- Joins a turning shaft to the sliding carriage of an angiography C-arm; 200 a year.
- Datum: centre of the flat face that the shaft's end offers; x forward along the shaft, y sideways, z up.
- Shaft: 150 mm spigot, 10 mm proud of that face, twelve M12 screws on a 190 mm circle, hollow for cables.
- Carriage: two plates with inner faces at y = 438 and 562, overlapping the arm from x = 227 to 320. Each has six M12 screws at x = 247 and 298, z = 0 and ±95, and two 8 mm pins at x = 273.5, z = ±50.
- A 34 mm cable bundle enters through the shaft and leaves sideways beyond the carriage plates.
- Fixings: covers on four M5 studs in the arm's front (y = -40 and 260, z = ±80) and four M4 screws in its rear (y = 245 and 465, z = ±95); a hose cuff on two M5 studs at y = 567 (x = 71.4, z = 92.4 and x = 116.3, z = 70.5); a post for a cable tie on one M5 stud inside the rear wall (y = 465, z = 10).
- Load: 3.2 kN m tipping about y, 2 kN m peak about x.
- Room: a fixed housing of 203 mm radius reaches to x = 29. Two screw heads turn with the shaft and stand 10 mm proud of the datum face, from a radius of 129.7 mm outward. Covers allow x up to 192 beside the patient, and 320 mm of height.

The tipping moment twists the part between shaft and carriage, so I want a closed box that also hides the cables. One sand casting in A356 gives that without welding, and 200 a year pays for a pattern and core.

The box is 280 mm high and 139 mm deep with 16 mm walls. Its shear stress is 3.2 kN m / (2 × 264 × 123 × 16 mm³) = 3 MPa, so stiffness and sound casting set the wall, not strength. A hub 252 mm across at its face passes the two screw heads by 3 mm, stands inside the fixed housing's radius and brings the arm out in front of it.

The parting lies across the arm's depth, with 1.5° of draft both ways. The core opens at the hub, at the carriage end and at an 84 mm side port; hub and port are also the cables' way. Only the hub, the cheek seats, a flat at the gate, spot faces and holes are machined. The pins sit in tight reamed holes, so that the plates can be exchanged.

The model, in build123d:

```python
"""Offset arm. Its origin is the isocentre, on the shaft's axis and 1295 mm in front of the brief's datum; the axes point the same ways."""

import math
from functools import cache
from typing import NamedTuple
from build123d import *

X, Y, Z = Vector(1, 0, 0), Vector(0, 1, 0), Vector(0, 0, 1)
ISO_Z = 1067
FLOOR = Location()  # on the floor, under the isocentre
CENTRE = Pos(0, 0, ISO_Z)  # the isocentre, seen from the floor
WALL = 3
CAST_DRAFT, CAST_STOCK = 1.5, 3
SKIM = 1
DOWEL_D = 8
DOWEL_L = 20
DOWEL_TIGHT = 7.99
HEAD_X = (-1365, -1340)
WHEEL_X = (-1320, -1295)
SPIGOT_D = 150
STRUT_X = (-1262, -1100)
ARM_X, ARM_PARTING, ARM_HALF, ARM_WALL, ARM_END_X, ARM_SEAT_X = (-1262, -1123), -1195, 140, 16, -975, -1068
HUB_D, HUB_FLOOR, ARM_PORT_D, ARM_PORT_Z = 252, 19, 84, 10
CHEEK_GAP = 62
CHEEK_T = 15
ARC_Y = 500
ELBOW_D = 102
CUFF_LEAN = 26
CUFF_Z = 94
CUFF_SEAT_Y = 567
CUFF_POST_H = 12


class Ring(NamedTuple):
    """A sealed crossed-roller ring: bore, race and outside diameters, width, and its two circles of screws."""
    bore: float
    race: float
    outside: float
    width: float
    inner_pcd: float
    outer_pcd: float
    holes: int


class Screws(NamedTuple):
    """A set of like fasteners. Each place is on the face under the head, with z pointing out; grip is what they pass before their thread."""
    name: str
    kind: str
    d: float
    length: float
    grip: float
    places: list
    frame: Location = FLOOR
    height: float = 0
    socket: float = 0
    stroke: float = 0


PIVOT_RING = Ring(160, 228, 295, 35, 190, 270, 12)
PITCH = {3: 0.5, 4: 0.7, 5: 0.8, 6: 1, 8: 1.25, 10: 1.5, 12: 1.75, 16: 1.5, 18: 1, 20: 2.5}


def at(point, axis, x=None):
    return Plane(origin=point, z_dir=axis, x_dir=x).location


def polar(radius, angle, side=0):
    """The point at a radius and angle, shifted by side along the tangent."""
    c, s = math.cos(math.radians(angle)), math.sin(math.radians(angle))
    return radius * c - side * s, radius * s + side * c


def circle_of(place, pcd, count, start=0):
    return [place * Pos(*polar(pcd / 2, start + 360 * k / count)) for k in range(count)]


def corners_of(place, length, width):
    return [place * Pos(i * length / 2, j * width / 2) for i in (-1, 1) for j in (-1, 1)]


def middle(span):
    return (span[0] + span[1]) / 2


def size(span):
    return span[1] - span[0]


def standoffs(name, height, places, frame=FLOOR, grip=0, d=5, socket=4):
    """d is the thread of the stud, socket that in the top."""
    return Screws(name, "standoff", d, 2 * d, grip, places, frame, height, min(d, socket))


def dowels(name, places):
    """Each place is on the joint's face, with z pointing from the piece that holds the pin into the one that it locates."""
    return Screws(name, "ISO2338", DOWEL_D, DOWEL_L, 0, places, CENTRE)


BACK_CHEEK_Y, FRONT_CHEEK_Y = ARC_Y + CHEEK_GAP + CHEEK_T, ARC_Y - CHEEK_GAP - CHEEK_T
PIVOT_SEAT_X = HEAD_X[0] + SKIM
BARREL_AT, PIVOT_RING_AT = (at((x, 0, ISO_Z), -X, Z) for x in (HEAD_X[0], PIVOT_SEAT_X))
ARM_CUFF_AT = Pos(ARM_PARTING, CUFF_SEAT_Y + CUFF_POST_H + ELBOW_D / 2, CUFF_Z) * Rot(0, CUFF_LEAN, 0)
HUB_SCREWS = Screws("Hub screw", "ISO4762", 12, 130, PIVOT_RING.width + WHEEL_X[1] - PIVOT_SEAT_X,
                    circle_of(PIVOT_RING_AT * Pos(0, 0, PIVOT_RING.width), PIVOT_RING.inner_pcd, PIVOT_RING.holes))
FRONT_CHEEK_SCREWS, BACK_CHEEK_SCREWS = (
    Screws(name, "ISO4762", 12, 30, CHEEK_T, [at((x, y, z), Y * s) for x in (ARM_SEAT_X + 20, ARM_END_X - 22) for z in (-95, 0, 95)], CENTRE)
    for name, y, s in (("Front cheek screw", FRONT_CHEEK_Y, -1), ("Back cheek screw", BACK_CHEEK_Y, 1)))
CHEEK_DOWELS = dowels("Cheek dowel", [at((middle((ARM_SEAT_X, ARM_END_X)), ARC_Y + s * CHEEK_GAP, z), Y * s) for s in (-1, 1) for z in (-50, 50)])
STRUT_POSTS = standoffs("Strut standoff", STRUT_X[1] - WALL - ARM_X[1], corners_of(at((ARM_X[1], 110, 0), X, Y), 300, 160), CENTRE)
STRUT_LID_SCREWS = Screws("Strut lid screw", "ISO10642", 4, 12, WALL, corners_of(at((ARM_X[0] - WALL, 355, 0), -X, Y), 220, 190), CENTRE)
HOSE_POSTS = standoffs("Cuff standoff", CUFF_POST_H, [ARM_CUFF_AT * at((s * 25, -ELBOW_D / 2 - CUFF_POST_H, -14), Y) for s in (-1, 1)], CENTRE, socket=5)
ARM_CABLE_POST = standoffs("Arm cable standoff", 20, [at((ARM_X[0] + ARM_WALL, 465, ARM_PORT_Z), X, Y)], CENTRE, socket=5)
CUT = Mode.SUBTRACT
STANDING = (Align.CENTER, Align.CENTER, Align.MIN)


def block(x, y, z, mode=Mode.ADD):
    with Locations((middle(x), middle(y), middle(z))):
        Box(abs(size(x)), abs(size(y)), abs(size(z)), mode=mode)


def rod(d, start, end, places=(FLOOR,), mode=Mode.ADD):
    with Locations(*[p * Pos(0, 0, start) for p in places]):
        Cylinder(d / 2, end - start, align=STANDING, mode=mode)


def outline(corners):
    """A face inside corners (u, v) or (u, v, radius)."""
    points, ends, edges = [Vector(*c[:2]) for c in corners], [], []
    for k, corner in enumerate(corners):
        here, radius = points[k], corner[2] if len(corner) > 2 else 0
        back, on = (points[k - 1] - here).normalized(), (points[(k + 1) % len(points)] - here).normalized()
        half = math.radians(back.get_angle(on)) / 2
        ends.append((here + back * (radius / math.tan(half)), here + on * (radius / math.tan(half))))
        if radius:
            edges.append(Edge.make_three_point_arc(ends[k][0], here + (back + on).normalized() * (radius / math.sin(half) - radius), ends[k][1]))
    edges += [Edge.make_line(ends[k - 1][1], ends[k][0]) for k in range(len(ends)) if (ends[k - 1][1] - ends[k][0]).length > 1e-6]
    face = Face(Wire.combine(edges, tol=1e-5)[0])
    return face if face.normal_at().Z > 0 else -face


def panel(u, v, radius=0):
    return outline([(u[0], v[0], radius), (u[1], v[0], radius), (u[1], v[1], radius), (u[0], v[1], radius)])


def mirrored(corners):
    """Corners on the side v > 0, followed by their mirror images."""
    return [*corners, *((c[0], -c[1], *c[2:]) for c in reversed(corners))]


def slab(plane, face, depth, mode=Mode.ADD, taper=0):
    extrude(plane * face, amount=depth, taper=taper, mode=mode)


@cache
def spun(*profile):
    """A solid of revolution about z through points (radius, z)."""
    with BuildPart() as part:
        revolve(Plane.XZ * outline(profile), Axis.Z)
    return part.part


def seen_from(place, screws, which=slice(None)):
    """The same screws, or some of them, in the coordinates of a piece that stands at place."""
    return screws._replace(places=[place.inverse() * p for p in screws.places[which]])


def thread_depth(s):
    return math.ceil(s.length - s.grip + 2 * PITCH[s.d])


def tapped(*sets, through=0):
    """Tapped holes, through a wall of the given thickness, or blind with the tap drill running on."""
    for s in sets:
        r, core, depth = s.d / 2, (s.d - PITCH[s.d]) / 2, through or thread_depth(s)
        pilot = depth + math.ceil(2 * PITCH[s.d])
        floor = ((0, -depth),) if through else ((core, -depth), (core, -pilot), (0, -pilot - 0.6 * core))
        with Locations(*[p * Pos(0, 0, -s.grip) for p in s.places]):
            add(spun((0, 0.3), (r, 0.3), (r, -depth), *floor), mode=CUT)


def reamed(places, d, depth, blind=False):
    """Dowel holes: the tight ones lie behind their places, the loose ones before them."""
    way, core = -1 if d < DOWEL_D else 1, (DOWEL_D - 0.1) / 2
    floor = ((core, depth), (core, depth + 2), (0, depth + 2 + 0.6 * core)) if blind else ((0, depth),)
    with Locations(*places):
        add(spun(*((r, way * z) for r, z in ((0, 0), (d / 2, 0), (d / 2, depth), *floor))), mode=CUT)


def arm_growth(x):
    """How far the casting's walls stand out at the parting, beyond where they are at x."""
    return abs(x - ARM_PARTING) * math.tan(math.radians(CAST_DRAFT))


ARM_SIDE = CHEEK_GAP + CAST_STOCK + arm_growth(ARM_END_X)
ARM_MOUTH = ((ARC_Y - CHEEK_GAP + ARM_WALL, ARC_Y + CHEEK_GAP - ARM_WALL), (ARM_WALL + 4 - ARM_HALF, ARM_HALF - ARM_WALL - 4))
ARM_PORT_AT = at((ARM_PARTING, ARC_Y, ARM_PORT_Z), Y)


def arm_plan(half, back, corner):
    return outline(mirrored([(-half, half, half), (back, half, corner)]))


@cache
def arm_outside():
    """The offset arm as its pattern forms it: strut, carriage stub and hub, drafted both ways from the parting."""
    parting = Plane.YZ.offset(ARM_PARTING)
    with BuildPart() as part:
        plan = arm_plan(ARM_HALF, ARC_Y + ARM_SIDE, 24)
        slab(parting, plan, ARM_X[1] - ARM_PARTING, taper=CAST_DRAFT)
        extrude(-(parting * plan), amount=ARM_PARTING - ARM_X[0], taper=CAST_DRAFT)
        slab(parting, panel((ARC_Y - ARM_SIDE, ARC_Y + ARM_SIDE), (-ARM_HALF, ARM_HALF), 24), ARM_END_X - ARM_PARTING, taper=CAST_DRAFT)
        with Locations(at((ARM_X[0], 0, 0), -X)):
            Cone(HUB_D / 2 + 1, HUB_D / 2, ARM_X[0] - WHEEL_X[1] + CAST_STOCK, align=STANDING)
    return part.part


@cache
def arm_core(prints=0):
    """The hollow, open at the hub, at the carriage and at the hose port."""
    with BuildPart() as part:
        slab(Plane.YZ.offset(ARM_X[0] + ARM_WALL), arm_plan(ARM_HALF - ARM_WALL, ARC_Y + ARM_SIDE - ARM_WALL - 1, 14), size(ARM_X) - 2 * ARM_WALL)
        fillet(part.edges().group_by(Axis.X)[0] + part.edges().group_by(Axis.X)[-1], 8)
        slab(Plane.YZ.offset(ARM_PARTING), panel(*ARM_MOUTH, 12), ARM_END_X - ARM_PARTING + prints)
        hub = at((WHEEL_X[1], 0, 0), X)
        rod(HUB_D - 2 * ARM_WALL, HUB_FLOOR, 60, [hub])
        rod(SPIGOT_D - 2 * CAST_STOCK, -CAST_STOCK - prints, 60, [hub])
        rod(ARM_PORT_D, 0, ARM_SIDE + 1 + prints, [ARM_PORT_AT])
    return part.part


with BuildPart() as part:
    add(arm_outside())
    add(arm_core(), mode=CUT)
    split(bisect_by=Plane.YZ.offset(WHEEL_X[1]), keep=Keep.TOP)
    block((ARM_X[0], ARM_PARTING + 2), (-ARM_HALF - 1, CAST_STOCK - ARM_HALF), (-ARM_HALF, ARM_HALF), CUT)  # flat where the gate was
    rod(SPIGOT_D, 0, HUB_FLOOR + 1, [at((WHEEL_X[1], 0, 0), X)], CUT)
    for s in (-1, 1):  # seats of the cheeks
        block((ARM_SEAT_X - 2, ARM_END_X), (ARC_Y + s * CHEEK_GAP, ARC_Y + s * (CHEEK_GAP + 20)), (-ARM_HALF, ARM_HALF), CUT)
    rod(16, 0, 10, HOSE_POSTS.places, CUT)
    reamed(CHEEK_DOWELS.places, DOWEL_TIGHT, ARM_WALL + 1)
    tapped(seen_from(CENTRE, HUB_SCREWS), FRONT_CHEEK_SCREWS, BACK_CHEEK_SCREWS, STRUT_POSTS, STRUT_LID_SCREWS, HOSE_POSTS, ARM_CABLE_POST, through=ARM_WALL + 6)

result = part.part
```
